Front half of the battery and electronics box on a toy robot's back; 100,000 a year. Datum: y back from the chest's rear plane, z above the floor, x from the middle.

- **Chest:** screws at x = ±19, z = 79 and 109. Its rear face falls away by 1° outward from x = ±4.3.
- **Board:** 44.4 × 48, centred at z = 89.5, underside at y = 4.9, 1.2 thick; 2.3 × 6 screws at x = 0, z = 70 and 109.
- **Sockets**, flush with the sides: 5.9 wide at z = 72 on both sides and z = 84 on the right; 9.9 wide at z = 101 on the right. A switch lever on the left at z = 95 travels 2.
- **Rear half:** 49 wide, z = 47 to 124.5, meeting at y = 12.1. Screws at (±17, 117.3) and (±18, 53) clamp its shelf, whose underside is at y = 20.5. At the upper two, tubes stand forward from the shelf to y = 19.5; the recesses in their ends, 4.55 wide and 1 deep, take this part's bosses and place the halves.
- **Door nut:** at (0, 118), front face at y = 17.6; it must not be pushed out.
- **Base**, under the box: its back reaches y = 9, its top z = 57.

Four cells (45 g) hang on this part. It must survive drops.

The part is a tray: chest screws through its floor, the board inside, the rear half on its rim. I mould it in ABS, 1.3 mm thick, for toughness in drops. The deep part ends at z = 58.5, 7 below the board and 1.5 above the base; below that only a flat wall closes the rear half, with its front at y = 10.8, clear of the base's back.

Because the chest's face falls away, four round pads at the screws stand about 0.2 proud of the floor. The box then bears at the screws and does not rock or bend when they are tightened.

Two bosses carry the board. Four 4.4 bosses reach past the rim to the shelf at y = 20.5, so the closing screws pull shelf against boss, not against an unsupported wall. The tips of the upper two lie 1 deep in the rear half's tubes, with 0.15 play, and so place the halves. Another boss ends at y = 17.5, 0.1 from the door's nut, and backs it when the door screw is pushed.

The socket windows are 0.3 wider than the sockets on each side. They and the switch's window are open at the rim, so the finished board drops straight in and the mould's core forms them without slides.

CAD program (build123d, mm):

```python
"""Box front. The chest's rear plane, the brief's y = 0, lies at y = 24 here; +x is the robot's left."""

import math
from build123d import *

WALL = 1.3
DRAFT = math.tan(math.radians(1))
RIB_DRAFT = math.tan(math.radians(0.7))
FIT_DRAFT = math.tan(math.radians(0.6))  # of holes, and of what fits them
PILOT = 1.85
CLEARANCE = 2.5
BOSS = 4.4
CHEST_BACK = 24
STRIP = 4.3
BOARD = 1.2
BOX_X, BOX_BOTTOM, BOX_TOP, BOX_CORNER, TRAY_BOTTOM = 24.5, 47, 124.5, 5, 58.5
BOX_FRONT = CHEST_BACK
BOX_SEAM = 36.1
SHELF = 45.8
BOX_BEVELS = [1.6, 2.4, 4, 4, 4, 2.4]
BOX_BEVEL_DEPTH = 4.3
CHEST_PADS = [(x, z) for x in (-19, 19) for z in (79, 109)]
BOX_SCREWS = [(-17, 117.3), (17, 117.3), (-18, 53), (18, 53)]
DOOR_SCREW = (0, 118)
DOOR_THREAD = 2.5
NUT_THICK = 2
NUT_AT = 43.6
MAIN_BOARD_AT = (0, 28.9, 89.5)
BOARD_SCREWS = [(0, 70), (0, 109)]
SOCKETS = {"left": (1, 72, 2), "right": (-1, 72, 2), "kick": (-1, 84, 2), "head": (-1, 101, 4)}  # side, height, ways: JST PH
SOCKET_PITCH = 2
SWITCH_Z = 95
SWITCH_TRAVEL = 2
BACK = Plane((0, 0, 0), (-1, 0, 0), (0, 1, 0))  # u = -x, v = z, level = y


def rect(u0, u1, v0, v1, r=0):
    return [(u0, v0, r), (u1, v0, r), (u1, v1, r), (u0, v1, r)]


def octagon(half, v0, v1, corner):
    return [(corner - half, v0), (half - corner, v0), (half, v0 + corner), (half, v1 - corner), (half - corner, v1), (corner - half, v1), (-half, v1 - corner), (-half, v0 + corner)]


def outline(corners, inset=0.0):
    """A closed line through corners (u, v) or (u, v, radius), moved inward by inset: one size, or one for each edge."""
    points = [Vector(*c[:2]) for c in corners]
    insets = inset if isinstance(inset, list) else [inset] * len(points)
    ways = [(b - a).normalized() for a, b in zip(points, points[1:] + points[:1])]
    hand = math.copysign(1, sum(a.cross(b).Z for a, b in zip(points, points[1:] + points[:1])))
    ends = []
    for k, corner in enumerate(corners):
        before, after = ways[k - 1], ways[k]
        bend = before.cross(after).Z * hand
        point = points[k] + (after * insets[k - 1] - before * insets[k]) / bend
        if len(corner) < 3 or not corner[2]:
            ends.append([point])
            continue
        radius = max(corner[2] - math.copysign(1, bend) * min(insets[k - 1], insets[k]), 0.3)
        half = math.radians(before.get_angle(after)) / 2
        run = radius * math.tan(half)
        ends.append([point - before * run, point + (after - before).normalized() * radius * (1 / math.cos(half) - 1), point + after * run])
    edges = []
    for here, there in zip(ends, ends[1:] + ends[:1]):
        edges += [Edge.make_three_point_arc(*here)] if len(here) == 3 else []
        edges.append(Edge.make_line(here[-1], there[0]))
    return Wire(edges)


def block(plane, corners, *levels):
    """A ruled loft of one outline through (level, inset) pairs."""
    return Solid.make_loft([plane.offset(w) * outline(corners, inset) for w, inset in levels], ruled=True)


def drafted(plane, corners, wide, narrow, inset=0.0, draft=DRAFT):
    """An extrusion that has its outline at the level wide, and draft towards the level narrow."""
    return block(plane, corners, (wide, inset), (narrow, inset + draft * abs(narrow - wide)))


def ring(plane, at, profile):
    """A revolve of (radius, level) points about the plane's normal through at."""
    face = Face(Wire.make_polygon([plane.from_local_coords((at[0] + r, at[1], w)) for r, w in profile]))
    return Solid.revolve(face, 360, Axis(plane.from_local_coords(at), plane.z_dir))


def turned(plane, at, *levels):
    """A round solid through (level, diameter) pairs."""
    return ring(plane, at, [(0, levels[0][0]), *((d / 2, w) for w, d in levels), (0, levels[-1][0])])


def rod(plane, at, w0, w1, d):
    return turned(plane, at, (w0, d), (w1, d))


def post(plane, at, root, tip, d):
    """A boss or a cored hole, d across at its tip, with draft."""
    return turned(plane, at, (root, d + 2 * RIB_DRAFT * abs(tip - root)), (tip, d))


def bore(plane, at, mouth, floor, d, draft=0.0):
    """A hole for a pin or peg, d across behind its lead-in."""
    lead = math.copysign(0.3, floor - mouth)
    return turned(plane, at, (mouth - lead / 30, d + 0.6), (mouth + lead, d), (floor, d - 2 * draft * abs(floor - mouth - lead)))


def pilot(plane, at, mouth, floor):
    """A cored hole for a tapping screw."""
    return bore(plane, at, mouth, floor, PILOT + 0.05, FIT_DRAFT)


BOX = octagon(BOX_X, BOX_BOTTOM, BOX_TOP, BOX_CORNER)
TRAY = [(-BOX_X, TRAY_BOTTOM), (BOX_X, TRAY_BOTTOM), *BOX[3:7]]
BOARD_TOP = MAIN_BOARD_AT[1] + BOARD


def tray_body(inset=0.0):
    start, bevel = BOX_SEAM + bool(inset), BOX_FRONT + BOX_BEVEL_DEPTH + inset * 0.4
    front = [b * (1 - 0.12 * inset) + 0.9 * inset for b in BOX_BEVELS]
    return block(BACK, TRAY, (start, inset + DRAFT * (BOX_SEAM - start)), (bevel, inset + DRAFT * (BOX_SEAM - bevel)), (BOX_FRONT + inset, front))


def socket_width(ways):
    """JST PH, side entry."""
    return SOCKET_PITCH * (ways - 1) + 3.9


def box_notches():
    """Windows for the sockets and for the switch's lever."""
    window = lambda side, z, half: block(BACK, rect(*sorted((-side * (BOX_X - 2), -side * (BOX_X + 1))), z - half, z + half), (BOARD_TOP, 0), (BOX_SEAM + 1, -0.15))
    return [*(window(side, z, socket_width(ways) / 2 + 0.3) for side, z, ways in SOCKETS.values()), window(1, SWITCH_Z, SWITCH_TRAVEL + 0.6)]


floor = BOX_FRONT + WALL - 0.5
with BuildPart() as tray:
    add([tray_body(), drafted(BACK, [*BOX[:3], (BOX_X, TRAY_BOTTOM + 1), (-BOX_X, TRAY_BOTTOM + 1), BOX[7]], BOX_SEAM, BOX_SEAM - WALL)])
    add([tray_body(WALL), *box_notches()], mode=Mode.SUBTRACT)
    add([*(post(BACK, at, floor if at[1] > TRAY_BOTTOM else BOX_SEAM - 0.5, SHELF - WALL, BOSS) for at in BOX_SCREWS), *(post(BACK, at, floor, MAIN_BOARD_AT[1], 5) for at in BOARD_SCREWS),
         post(BACK, DOOR_SCREW, floor, NUT_AT - NUT_THICK - 0.1, BOSS + 0.4)])  # it backs the door's nut
    add([rod(BACK, (x, z), floor, BOX_FRONT - DRAFT * (abs(x) - 2 - STRIP), 4) for x, z in CHEST_PADS])  # they bear on the chest's drafted back
    add([*(pilot(BACK, at, SHELF - WALL, floor + 1 if at[1] > TRAY_BOTTOM else BOX_SEAM) for at in BOX_SCREWS), *(pilot(BACK, at, MAIN_BOARD_AT[1], BOX_FRONT - 1) for at in BOARD_SCREWS),
         post(BACK, DOOR_SCREW, NUT_AT, floor + 1, DOOR_THREAD), *(rod(BACK, at, BOX_FRONT - 1, floor + 1, CLEARANCE) for at in CHEST_PADS)], mode=Mode.SUBTRACT)

result = tray.part
```
